An operator tightens a large scroll chuck with a ½ inch square key from the side. This small gear takes the key and drives the scroll.

Its axis points at the chuck's axis, our datum, and lies 22 mm above a flat disc. Over it runs a face gear with 136 teeth, module 3 and 25° pressure angle, from 194 to 214 mm radius. The pitch plane is 18 mm above the gear's axis.

The chuck's hub ends at 145 mm radius. The case wall stands between 216 and 245 mm and has a 25 mm reamed bore, which is the only bearing. The gear goes in from inside, before the case is set over the hub, and must not wander either way afterwards.

The key brings up to 120 N m by hand. Grease inside, spatter outside. 120 a year.

A pitch radius of 18 mm at module 3 means 12 teeth. At 20° so few would be undercut; at 25° with heads of 0.8 module they are not. The short heads also leave 1.6 mm above the disc.

At 120 N m the teeth carry 120 / 0.018 = 6.7 kN, so I use 16MnCr5, turned, hobbed and case-hardened. The teeth are 21 mm wide and cover the face gear.

The journal is ground to 24.92 mm for the 25 mm bore. A 12.9 mm square socket, 16 mm deep, takes the key in its outer end. Torsion round the socket is about 45 MPa.

No clips hold the gear. The teeth are larger than the bore, so it can't come out. A 16 mm tail reaches to half a millimetre from the hub, so it can't slip in.

The part in build123d (millimetres):

```python
"""Chuck pinion. z runs outward along its own axis, from 0 on the chuck's axis."""

import math
from build123d import *

SLIP = 0.04
LEAD_IN = 0.5  # chamfer on turned edges and seats


def both(v, about=0):
    return about - v, about + v


def panel(x, y, r=0):
    with BuildSketch() as sketch:
        with Locations((sum(x) / 2, sum(y) / 2)):
            RectangleRounded(x[1] - x[0], y[1] - y[0], r) if r else Rectangle(x[1] - x[0], y[1] - y[0])
    return sketch.sketch


def broken(profile, edge=LEAD_IN):
    """A turned profile of (diameter, z), anticlockwise, with its square outside corners chamfered."""
    out = []
    for a, b, c in zip(profile[-1:] + profile, profile, profile[1:] + profile[:1]):
        u, v = Vector((b[0] - a[0]) / 2, b[1] - a[1]), Vector((c[0] - b[0]) / 2, c[1] - b[1])
        if b[0] and min(u.length, v.length) > 2.5 * edge and u.normalized().cross(v.normalized()).Z > 0.999:
            out += [(b[0] + 2 * edge * w.X, b[1] + edge * w.Y) for w in (-u.normalized(), v.normalized())]
        else:
            out.append(b)
    return out


def half_section(profile, edge=LEAD_IN):
    """The sketch that a turned piece is revolved from."""
    with BuildSketch(Plane.XZ) as sketch:
        Polygon(*[(d / 2, z) for d, z in (broken(profile, edge) if edge else profile)], align=None)
    return sketch.sketch


SCROLL_D = 490  # outside of the scroll and of the case wall
CHUCK_MODULE, CHUCK_ANGLE, CHUCK_BACKLASH, FACE_TEETH, KEY_TEETH, FACE_W = 3, 25, 0.2, 136, 12, 20
FACE_R, KEY_R, STUB = CHUCK_MODULE * FACE_TEETH / 2, CHUCK_MODULE * KEY_TEETH / 2, 0.8 * CHUCK_MODULE  # pitch radii, and the height of the teeth's heads
KEY_JOURNAL = 25
KEY_TAIL = 16
KEY_SQUARE, KEY_DEPTH = 12.9, 16  # takes a 1/2 inch drive, ISO 1174
HUB_D = 290


def involute(base, r):
    """How far round its base circle an involute has come at the radius r."""
    return math.tan(a := math.acos(min(base / r, 1))) - a


KEY_ENDS, KEY_FACE = (HUB_D / 2 + 0.5, SCROLL_D / 2 - 0.5), both(FACE_W / 2 + 0.5, FACE_R)
CHUCK_PINION = [(0, KEY_ENDS[0]), (KEY_TAIL, KEY_ENDS[0]), (KEY_TAIL, KEY_FACE[0]), (2 * (KEY_R + STUB), KEY_FACE[0]), (2 * (KEY_R + STUB), KEY_FACE[1]), (KEY_JOURNAL - 2 * SLIP, KEY_FACE[1]),
                (KEY_JOURNAL - 2 * SLIP, KEY_ENDS[1]), (0, KEY_ENDS[1])]
KEY_BASE = KEY_R * math.cos(math.radians(CHUCK_ANGLE))


def key_tooth(r, backlash):
    """Half the angle that a tooth of the chuck's pinion spans at the radius r."""
    return (math.pi * CHUCK_MODULE / 2 - backlash) / (2 * KEY_R) + involute(KEY_BASE, KEY_R) - involute(KEY_BASE, r)


def key_socket():
    return panel(both(KEY_SQUARE / 2), both(KEY_SQUARE / 2), 1.6)


at = lambda r, a: (r * math.cos(a), r * math.sin(a))
root, tip, step = KEY_R - 1.25 * CHUCK_MODULE, KEY_R + STUB + 0.2, 2 * math.pi / KEY_TEETH
flank = [(r, key_tooth(r, CHUCK_BACKLASH)) for k in range(7) for r in [KEY_BASE + (tip - KEY_BASE) * k / 6]]
near, far = [at(r, a) for r, a in flank], [at(r, step - a) for r, a in flank]
with BuildSketch() as gap:
    with BuildLine():
        Spline(near)
        Polyline(near[-1], at(tip + 2, step / 2), far[-1])
        Spline(far[::-1])
        ThreePointArc(far[0], at(root, step / 2), near[0])
    make_face()
with BuildPart() as pinion:
    revolve(half_section(CHUCK_PINION), Axis.Z)
    with BuildSketch(Plane.XY.offset(KEY_FACE[0])):
        with PolarLocations(0, KEY_TEETH):
            add(gap.sketch)
    extrude(amount=KEY_FACE[1] - KEY_FACE[0], mode=Mode.SUBTRACT)
    extrude(Pos(0, 0, KEY_ENDS[1]) * key_socket(), -KEY_DEPTH, mode=Mode.SUBTRACT)

result = pinion.part
```
